On a toy dinosaur's back sits a pod that lamps shine out of; this is its left half, 60,000 a year. Take the front peg's axis on the toy's mid-plane as origin, with y back and z up. The back has a window 25.3 mm wide from y -5.1 to 15.8. Just behind it, the back's ridge is at z 9; it falls to z 5 at y 36 and z -6 at y 61. Pegs of 4.1 mm at y 0 and y 10, both at z 0, point inward from each flank to 9 mm from the mid-plane. A lamp cover, 27.5 mm wide in front and 14 mm behind, rises into the pod; seen from the side, its corners are (19, 3), (28, 25), (63, 6) and (56, -12). The right half meets this one on the mid-plane and has 2.5 mm holes at (14.5, 19) and (69.3, -2.8). A child will lift the 660 g toy by the pod, with 6.5 N.

The flanks close on the pod from both sides, so it can be trapped instead of screwed down. A foot, 12.5 mm to each side of the middle, sits in the window with 0.15 mm of play. The pegs enter 4.4 mm holes in its side walls. Shared evenly, lifting puts under 2 N on each of the four pegs. Held by its tip, 78 mm behind their middle, the pod is a lever: 6.5 N x 78 mm / 10 mm = 51 N on each pair, so at worst 27 N on a rear peg. That presses on the 1.6 mm wall round its hole with 27 / (4.1 x 1.6) = 4 MPa, which ABS bears easily.

I mould the half in ABS with 1.6 mm walls. It is hollow, and its side is cut away below, so that it closes round the lamp cover. Three chevrons and a straight slot, each about 1.7 mm wide, go through the skin and let light out.

Two posts of 4.3 mm take 2.2 mm screws from the right half. The front one stands inside a barrel, about 20 mm across, that reaches 20 mm to the side. Behind, the pod narrows to a slim tip, which a tapered core hollows so that it does not become a thick lump.

CAD program (CadQuery, mm):

```python
"""Pod left. x points to the toy's left, y back, z up. The origin is on the toy's floor; the brief's origin is at y -6, z 138 here."""

import math
import cadquery as cq

SEAM_DRAFT = 3  # of the skin, where the mould parts
DRAFT = 0.7  # of bosses, ribs and bores
TAPER = math.tan(math.radians(DRAFT))
GROOVE_DEPTH = 0.5  # panel lines
FAR = 70  # beyond the widest shell
PIN_POST = 4.2
SCREW_PILOT, SCREW_POST, SCREW_DEPTH = 1.65, 4.3, 5.7
POD = ((10, 140, 166, 15, 152, 2.4, 4), (17, 139, 167.3, 16.5, 150, 2.4, 4), (30, 136, 163.5, 15.5, 146, 2.3, 4), (45, 133, 156, 12.7, 141, 2.2, 3.5), (58, 131, 146.5, 9.3, 136.5, 2.2, 2.8),
       (69, 127, 137.5, 6.3, 131.5, 2.1, 2.4), (74.5, 125.7, 132.5, 4.4, 129, 2, 2.2), (77, 126.3, 129.5, 2, 127.9, 2, 2))
POD_WALL, POD_BARREL, POD_BARREL_R, POD_HALF, POD_RIM_R = 1.6, (8.5, 157), 9.6, 20, 1.3
POD_FOOT, POD_FOOT_HALF, POD_PEGS = ((-2, 156), (-11, 147.8), (-11, 133), (9.5, 133), (9.5, 156)), 12.5, ((-6, 138), (4, 138))
POD_OPENING = ((9.8, 120), (9.8, 148.2), (16, 149.2), (20, 152), (55, 135.5), (57.5, 131.5), (57.5, 120))
POD_CHEVRON, POD_CHEVRON_STEP = ((32, 158), (27, 155.2), (29.3, 151)), (6.5, -3.1)
POD_SLOTS = (((44, 146.6), (59.5, 137.2)), ((67.3, 132.6), (72, 130)))
POD_SCREW = (63.3, 135.2)
POD_CORE = (((56, 138.2), 7, 5), ((73, 129.8), 2.8, 1.7))


def boss(at, small_x, large_x, d):
    """A post or cored hole across the toy, at (y, z), of size d at small_x, which widens by its draft."""
    length = abs(large_x - small_x)
    return cq.Solid.makeCone(d / 2, d / 2 + length * TAPER, length, cq.Vector(small_x, *at), cq.Vector(large_x - small_x, 0, 0))


def grown(points, out):
    """A polygon with each side moved outward."""
    points = [complex(*p) for p in points]
    turn = math.copysign(1, sum((a.conjugate() * b).imag for a, b in zip(points, points[1:] + points[:1])))
    ways = [(b - a) / abs(b - a) * -1j * turn for a, b in zip(points[-1:] + points, points + points[:1])]
    moved = [p + out * (a + b) / (1 + (a.conjugate() * b).real) for p, a, b in zip(points, ways, ways[1:])]
    return [(p.real, p.imag) for p in moved]


def flat(corners):
    return cq.Face.makeFromWires(cq.Wire.makePolygon(corners, close=True))


def prism(points, x0=-1, x1=FAR, draft=0.0):
    """A (y, z) polygon drawn across the toy; it widens toward x1 by the draft."""
    wider = grown(points, abs(x1 - x0) * math.tan(math.radians(draft)))
    a, b = [cq.Vector(x0, *p) for p in points], [cq.Vector(x1, *p) for p in wider]
    sides = [(a[k - 1], a[k], b[k], b[k - 1]) for k in range(len(a))]
    return cq.Solid.makeSolid(cq.Shell.makeShell([flat(corners) for corners in (a, b, *sides)]))


def oblong(a0, a1, b0, b1):
    return [(a0, b0), (a1, b0), (a1, b1), (a0, b1)]


def stroke(points, width):
    """The polygon round a line of that width."""
    points = [complex(*p) for p in points]
    ways = [(b - a) / abs(b - a) * 1j for a, b in zip(points, points[1:])]
    sides = [width / 2 * (a + b) / (1 + (a.conjugate() * b).real) for a, b in zip(ways[:1] + ways, ways + ways[-1:])]
    return [(p.real, p.imag) for p in [p + s for p, s in zip(points, sides)] + [p - s for p, s in zip(points, sides)][::-1]]


def polar(centre, r, angle):
    return centre[0] + r * math.cos(math.radians(angle)), centre[1] + r * math.sin(math.radians(angle))


def slender_core(rows, angle):
    """The left half of a cone through ellipses (place, half width, half height), which hollows a tip."""
    way = cq.Vector(0, *polar((0, 0), 1, angle))
    cone = cq.Solid.makeLoft([cq.Wire.makeEllipse(a, b, cq.Vector(0, *at), way, cq.Vector(1, 0, 0)) for at, a, b in rows])
    return cq.Workplane(obj=cone).intersect(cq.Workplane().box(50, 300, 400, centered=(False, True, True)))


def totals(steps):
    """The running total before and after each step."""
    run = [0]
    for step in steps:
        run.append(run[-1] + step)
    return run


def place(run, s):
    """The step of a running total that s falls in."""
    return min(sum(r <= s for r in run), len(run) - 1) - 1


def faired(rows, count):
    """Rows at even steps along smooth curves through the given ones."""
    steps = [math.hypot(b[0] - a[0], max(abs(v - u) for u, v in zip(a[1:4], b[1:4]))) for a, b in zip(rows, rows[1:])]
    rates = [[(v - u) / h for u, v in zip(a, b)] for a, b, h in zip(rows, rows[1:], steps)]
    slopes = [rates[0], *([(p * k + q * h) / (h + k) for p, q in zip(a, b)] for a, b, h, k in zip(rates, rates[1:], steps, steps[1:])), rates[-1]]
    run, out = totals(steps), []
    for i in range(count):
        s = run[-1] * i / (count - 1)
        k = place(run, s)
        t, h = (s - run[k]) / steps[k], steps[k]
        out.append([(1 + 2 * t) * (1 - t) ** 2 * a + t * (1 - t) ** 2 * h * p + t * t * (3 - 2 * t) * b + t * t * (t - 1) * h * q for a, b, p, q in zip(rows[k], rows[k + 1], slopes[k], slopes[k + 1])])
    return out


def spaced(points, count):
    """Points at even steps along a finely drawn curve."""
    run = totals((b - a).Length for a, b in zip(points, points[1:]))
    out = [points[0]]
    for k in range(1, count - 1):
        s = run[-1] * k / (count - 1)
        i = place(run, s)
        out.append(points[i] + (points[i + 1] - points[i]) * ((s - run[i]) / (run[i + 1] - run[i])))
    return [*out, points[-1]]


def evenly(points):
    """A smooth curve through evenly spaced points."""
    steps = len(points) - 1
    return cq.Edge.makeSpline(points, parameters=[k / steps for k in range(steps + 1)])


def section(y, low, high, half, widest, above, below):
    """Half a cross-section, from the top seam round to the bottom one. Fullness 2 is an ellipse, 5 nearly square."""
    lean, fine = math.tan(math.radians(SEAM_DRAFT)), []
    for k in range(121):
        t = math.pi * k / 120
        reach, power = (high - widest, 2 / above) if k <= 60 else (widest - low, 2 / below)
        x = half * math.sin(t) ** power if 0 < k < 120 else 0
        fine.append(cq.Vector(x, y, widest + math.copysign((reach - lean * x) * abs(math.cos(t)) ** power, math.cos(t))))
    return spaced(fine, 23)


def normals(grid):
    last, end = len(grid) - 1, len(grid[0]) - 1
    return [[(row[min(j + 1, end)] - row[max(j - 1, 0)]).cross(grid[min(i + 1, last)][j] - grid[max(i - 1, 0)][j]).normalized() for j in range(end + 1)] for i, row in enumerate(grid)]


def hull(rows, out=0.0, count=24):
    """The left half of a smooth body through rows, grown by out all over; a lower count leaves off its slender end."""
    sections = [section(*row) for row in faired(rows, 24)]
    grid = []
    for k, points, ways in zip(range(count), sections, normals(sections)):
        row = [p + n * out for p, n in zip(points, ways)]
        level = sum(p.y for p in row) / len(row)
        grid.append([cq.Vector(p.x * (0 < j < len(row) - 1), p.y if 0 < k < count - 1 else level, p.z) for j, p in enumerate(row)])
    loft = cq.Solid.makeLoft([cq.Wire.assembleEdges([evenly(row)]) for row in grid])
    skin = cq.Workplane(obj=loft).faces("%BSPLINE").val()
    edges = sorted(skin.Edges(), key=lambda e: e.positionAt(0.5).x)
    seams, arches = edges[:2], sorted(edges[2:], key=lambda e: e.Center().y)
    ends = [cq.Edge.makeLine(row[0], row[-1]) for row in (grid[0], grid[-1])]
    outlines = [[*seams, *ends], *([arch, end] for arch, end in zip(arches, ends))]
    flats = [cq.Face.makeFromWires(cq.Wire.assembleEdges(outline)) for outline in outlines]
    return cq.Solid.makeSolid(cq.Shell.makeShell([skin, *flats]))


def pod_body(out):
    """Body, barrel and foot of the pod's left half, grown by out."""
    body = cq.Workplane(obj=hull(POD, out, 19 if out < -0.6 else 24))
    if out < -1:
        body = body.cut(prism(oblong(59, 90, 100, 170), -1, FAR, 3)).union(slender_core(POD_CORE, -25))
    barrel = cq.Solid.makeCone(POD_BARREL_R + out + 0.3, POD_BARREL_R + out, POD_HALF + out * 1.6, cq.Vector(0, *POD_BARREL), cq.Vector(1, 0, 0))
    barrel = cq.Workplane(obj=barrel).faces(">X").edges().fillet(max(POD_RIM_R + out, 0.3))
    return body.union(barrel).union(prism(grown(POD_FOOT, out), 0, POD_FOOT_HALF + out, -1))


def pod_slots():
    chevrons = [[(y + k * POD_CHEVRON_STEP[0], z + k * POD_CHEVRON_STEP[1]) for y, z in POD_CHEVRON] for k in range(3)]
    return [prism(stroke(line, 1.5), 3, FAR, DRAFT) for line in (*chevrons, POD_SLOTS[0])]


def pod_opening():
    return prism(POD_OPENING, -2, FAR, DRAFT)


dial = (
    cq.Workplane("YZ", origin=(POD_HALF - 1, *POD_BARREL))
    .circle(7.5)
    .extrude(2)
    .cut(prism([polar(POD_BARREL, r, angle) for r, angle in ((5, 25), (9, 25), (9, 60), (9, 105), (5, 105), (5, 65))]))
)
groove = cq.Workplane(obj=prism(stroke(POD_SLOTS[1], 1.5), 0, FAR, DRAFT)).cut(hull(POD, -GROOVE_DEPTH))
pegs = cq.Workplane("YZ", origin=(5, 0, 0)).pushPoints(POD_PEGS).circle((PIN_POST + 0.2) / 2).extrude(10)

# The bosses that the screws bite in stay when the pod is hollowed
hollow = pod_body(-POD_WALL)
for at in (POD_BARREL, POD_SCREW):
    hollow = hollow.cut(boss(at, 0, FAR, SCREW_POST))

half = pod_body(0.0).cut(dial).cut(groove).cut(hollow).cut(pod_opening())
for slot in pod_slots():
    half = half.cut(slot)
for at in (POD_BARREL, POD_SCREW):
    half = half.cut(boss(at, SCREW_DEPTH, 0, SCREW_PILOT - 2 * TAPER * (SCREW_DEPTH - 5)))

result = half.cut(pegs)
```
